This is the visible foot of a turning bench stand for pipettes, 20,000 a year; it hides a ballast plate, steadies a column and is wiped with detergent, ethanol or dilute bleach. Heights are from the bench: the plate is 158 mm across with its top at 6 mm, and its centre rises at 45° to 66 mm across at 10 mm; on that lies the column's 64 mm flange, its top at 13 mm, and the column enters from below, measures 35.5 mm across at 33 mm and widens downward by 0.5° a side. Three 3.5 mm thread-forming screws on a 52 mm circle come up through plate and flange to 23 mm, centred in pockets 7.3 mm across and 1 mm deep in the flange's top, and must clamp the flange firmly against a 50 N upward pull on the column; the base may be up to 190 mm across.

The screws must squeeze the flange and nothing else, so the underside is built around that face. A socket wall, six ribs and three bosses stand on the flange, while the ribs stay 0.3 mm above the plate further out.

The part is ABS, injection moulded in a straight pull and gated under the rim. A shallow cone 170 mm across and 31.5 mm high sheds wiping liquid and leaves 3.5 mm between its rim and the plate, but only 0.6 mm between its flank and the plate's top edge. Its rim hangs 1.5 mm above the bench.

The socket is 20 mm deep, tapers with the column and has 0.2 mm of play, so it backs up the screwed joint. The 7 mm bosses reach 1 mm into the flange's pockets and stop the column turning. Their cored pilots are 15 mm deep for 11 mm of screw, so no screw bottoms. Ribs are 1.1 mm thick at their lower edge, against a wall of about 2.5 mm, to limit sink marks on the cone.

The part in FreeCAD (millimetres):

```python
"""Base. The column passes through it from below; its socket, ribs and bosses stand on the column's flange.

Z = 0 is the rim's lower edge, 1.5 mm above the bench.
"""

import FreeCAD as App
import Part
from FreeCAD import Vector
from math import radians, tan

PLACES = 6
WALL, INSIDE_ROUND, EDGE_BREAK = 2.5, 0.8, 0.4
DRAFT = 0.5  # long walls, ribs and bores
SKIRT_DRAFT = 1  # rims, skirts, slots and short walls
BASE_D, BASE_H = 170, 31.5
BASE_Z = 1.5  # the feet keep the rim off the bench
RIM_H, RIM_ROUND, MOUTH_LAND = 6, 1.2, 1.5
CONE_SAG = 1  # how hollow the cone's flank runs
SOCKET_WALL, SOCKET_PLAY = 2, 0.2
RIB_T, RIB_REACH = 1.1, 74
RIB_GAP = 0.3  # over the plate, so that its screws clamp the column's flange
PLATE_T = 3
EMBOSS_D, EMBOSS_H = 66, 4  # carries the column, and sinks the screws' heads
FOOT_H = 3
SCREWS, SCREW_PCD = 3, 52
BOSS_D, PILOT, PILOT_DEPTH = 7, 2.6, 15
BOSS_SINK = 1
COLUMN_D = 35.5
FLANGE_T = 3
PLATE_TOP = FOOT_H + PLATE_T
COLUMN_Z = PLATE_TOP + EMBOSS_H


def lean(height, angle=DRAFT):
    return height * tan(radians(angle))


def drafted(d, z0, z1, angle=DRAFT):
    """A round of diameter d at z0 that narrows upward to z1; a negative angle widens it."""
    return Part.makeCone(d / 2, d / 2 - lean(z1 - z0, angle), z1 - z0, Vector(0, 0, z0))


def prism(length, width, z0, z1, angle=DRAFT):
    """The same for a rectangle, which has its size at z0."""
    outlines = []
    for z in (z0, z1):
        x, y = length / 2 - lean(z - z0, angle), width / 2 - lean(z - z0, angle)
        outlines.append(Part.makePolygon([
            Vector(-x, -y, z), Vector(x, -y, z), Vector(x, y, z), Vector(-x, y, z), Vector(-x, -y, z)]))
    return Part.makeLoft(outlines, True, True)


def polar(shape, radius, count):
    """Copies of the shape, evenly spaced around the Z axis."""
    moved = shape.translated(Vector(radius, 0, 0))
    return [moved.rotated(Vector(0, 0, 0), Vector(0, 0, 1), i * 360 / count) for i in range(count)]


def corner_round(corner, neighbour, far_end, centre, radius, r):
    """Start, middle and end of the round between a straight side and the hollow flank."""
    along = (neighbour - corner).normalize()
    inward = along.cross(far_end - corner).cross(along).normalize()
    offset = corner + inward * r - centre
    b = offset.dot(along)
    t = -b + (b ** 2 - offset.dot(offset) + (radius + r) ** 2) ** 0.5
    middle = corner + along * t + inward * r
    return (corner + along * t,
            middle + (corner - middle).normalize() * r,
            centre + (middle - centre).normalize() * radius)


def turned(outline, eave_round, crown_round=0):
    """Revolves an outline of (x, z) points from crown to eave, closed by the hollow flank."""
    points = [Vector(x, 0, z) for x, z in outline]
    crown, eave = points[0], points[-1]
    chord = crown - eave
    radius = chord.Length ** 2 / (8 * CONE_SAG) + CONE_SAG / 2
    outward = Vector(chord.z, 0, -chord.x).normalize()
    centre = (crown + eave) * 0.5 + outward * (radius - CONE_SAG)
    hollow = centre - outward * radius

    eave_arc = corner_round(eave, points[-2], crown, centre, radius, eave_round)
    points[-1] = eave_arc[0]
    if crown_round:
        crown_arc = corner_round(crown, points[1], eave, centre, radius, crown_round)
        points[0] = crown_arc[0]
        arcs = [eave_arc, (eave_arc[2], hollow, crown_arc[2]), crown_arc]
    else:
        arcs = [eave_arc, (eave_arc[2], hollow, crown)]

    edges = Part.makePolygon(points).Edges + [Part.Arc(*arc).toShape() for arc in arcs]
    profile = Part.Face(Part.Wire(edges))
    return profile.revolve(Vector(0, 0, 0), Vector(0, 0, 1), 360)


mouth = (COLUMN_D + SOCKET_PLAY) / 2
seat, rib_foot = COLUMN_Z + FLANGE_T - BASE_Z, PLATE_TOP + RIB_GAP - BASE_Z
rim = BASE_D / 2 - lean(RIM_H, SKIRT_DRAFT)
socket, boss_end = mouth + lean(BASE_H - seat), seat - BOSS_SINK
rib = prism(RIB_REACH - mouth, RIB_T, rib_foot, BASE_H, -DRAFT)

base = turned(
    [(mouth + MOUTH_LAND, BASE_H), (0, BASE_H), (0, 0), (BASE_D / 2, 0), (rim, RIM_H)], RIM_ROUND)

# the hollow underside with ribs and bosses
eave, crown = (rim - WALL, RIM_H - 0.8 * WALL), (socket + SOCKET_WALL + lean(BASE_H - seat), BASE_H - 1.2 * WALL)
room = turned(
    [crown, (socket + SOCKET_WALL, seat), (0, seat), (0, 0), (BASE_D / 2 - WALL, 0), eave],
    INSIDE_ROUND, INSIDE_ROUND)
room = room.cut(polar(rib, (mouth + RIB_REACH) / 2, PLACES))
# the ribs clear the emboss and end on the flange's top
room = room.fuse(drafted(EMBOSS_D + 2 * (seat - rib_foot), rib_foot, seat, 45)).removeSplitter()
room = room.cut(polar(drafted(BOSS_D, boss_end, BASE_H, -DRAFT), SCREW_PCD / 2, SCREWS))
base = base.cut(room)

pilot = drafted(PILOT + 2 * lean(PILOT_DEPTH), boss_end, boss_end + PILOT_DEPTH)
base = base.cut(polar(pilot, SCREW_PCD / 2, SCREWS))
base = base.cut(drafted(2 * socket, seat, BASE_H)).removeSplitter()

# both ends of the socket's bore
bore_edges = [e for e in base.Edges
              if isinstance(e.Curve, Part.Circle) and mouth - 0.01 < e.Curve.Radius < socket + 0.01]
base = base.makeChamfer(EDGE_BREAK, bore_edges)

result = base
Part.show(result)
```
